Heights are from the top face of the pump's housing.

- Fixed half of a valve that lets a little air into a vacuum pump: at most 0.6 m³/h.
- Housing: M10 × 1 thread, 14 mm deep, under a counterbore of 13.5 × 1.2 mm with an O-ring 10 × 1.5.
- An 8 mm steel ball, sprung upward, must find its seat 12 mm below the face and stop backflow.
- Knob: 29 mm across, lower edge at 5 mm when shut. Its M20 × 1 thread runs from 10 to 16 mm, its roof's underside is at 19.5 mm, and air enters its side at 16.5 mm.
- The roof closes on a second O-ring 10 × 1.5.
- An M3 stop screw in the knob, at 8.5 mm, reaches in to 8.4 mm from the axis. It must end the travel after one turn.
- A spring 5.6 mm across, 10.5 mm long when shut, pushes the roof up.
- Damp air; in plain view. 4,000 a year.

Two threads, two seals and a metering hole on one axis make a turned piece. Brass cuts cleanly at a 1 mm hole and resists damp; nickel plating keeps it bright.

The M10 stud is 12 mm long. Its 4 mm bore ends in the edge on which the ball seats. A collar, 28 mm across and 4.7 mm high, stays 0.3 mm clear of the knob and closes the housing's counterbore metal to metal, so the O-ring is squeezed by 20 %.

The 1 mm hole passes at most 0.785 mm² × 0.2 l/s per mm² = 0.16 l/s, or 0.57 m³/h.

Above the collar the stem is 16 mm thick up to 11 mm, where the M20 thread begins. The stop screw's upper edge is at 10 mm, so it meets that shoulder after 1 mm, one turn. Above the thread, the stem narrows to 17.4 mm to let air up to the O-ring in its top.

The 6 mm bore holds the spring on a floor at 9 mm. Its upper 5.8 mm are a hexagon for the key that screws the seat in.

The model, in OpenSCAD:

```openscad
// Ballast seat.

$fn = 96;

RING_DEPTH = 1.2;
RING_ROOM = 3.5;
COLLAR_D = 28;
COLLAR_H = 5;
KNOB_H = 17.5;
KNOB_ROOF = 3;
KNOB_THREAD = 20;
STOP_Z = 3.5;
BALLAST_THREAD = 10;
BALLAST_STEM = 12;
BALL_SEAT_D = 4;
JET_D = 1;
JET = [7, 9];
BALLAST_KEY = 6;
BALLAST_KEY_DEPTH = 7;
STEM_TOP = COLLAR_H + KNOB_H - KNOB_ROOF;

// A solid of revolution from [diameter, z] points.
module turned(profile) {
    // half a facet round, so that the flats of the key lie along facets of its bore
    rotate([0, 0, 180 / $fn])
        rotate_extrude()
            polygon([for (p = profile) [p[0] / 2, p[1]]]);
}

// A male thread under a shoulder at z = 0, from its tip up, with chamfer and relief.
function stud(d, length, pitch) =
    let (root = d - 1.4 * pitch)
    [[root, -length], [d, 0.7 * pitch - length], [d, -2 * pitch], [root, -2 * pitch], [root, 0]];

BALLAST_RING_SEAT = [BALLAST_THREAD + RING_ROOM, RING_DEPTH];
STOP_GROOVE = COLLAR_H + STOP_Z + 1.5 + 1;  // the stop screw meets this shoulder after one turn
BALLAST_OUT = concat(stud(BALLAST_THREAD, BALLAST_STEM, 1), [
    [COLLAR_D - 0.6, 0],
    [COLLAR_D, 0.3],
    [COLLAR_D, COLLAR_H - 0.6],
    [COLLAR_D - 0.6, COLLAR_H - 0.3],
    [16, COLLAR_H - 0.3],
    [16, STOP_GROOVE],
    [KNOB_THREAD, STOP_GROOVE],
    [KNOB_THREAD, STOP_GROOVE + 2.6],
    [KNOB_THREAD - 2.6, STOP_GROOVE + 3.9],
    [KNOB_THREAD - 2.6, STEM_TOP]
]);
BALLAST_IN = [
    [BALLAST_RING_SEAT[0], STEM_TOP],
    [BALLAST_RING_SEAT[0], STEM_TOP - RING_DEPTH],
    [BALLAST_KEY, STEM_TOP - RING_DEPTH],
    [BALLAST_KEY, JET[1]],
    [JET_D, JET[1]],
    [JET_D, JET[0]],
    [BALL_SEAT_D, JET[0]],
    [BALL_SEAT_D, -BALLAST_STEM]
];

module key() {
    translate([0, 0, STEM_TOP - BALLAST_KEY_DEPTH])
        cylinder(h = BALLAST_KEY_DEPTH, d = BALLAST_KEY / cos(30), $fn = 6);
}

difference() {
    turned(concat(BALLAST_OUT, BALLAST_IN));
    key();
}
```
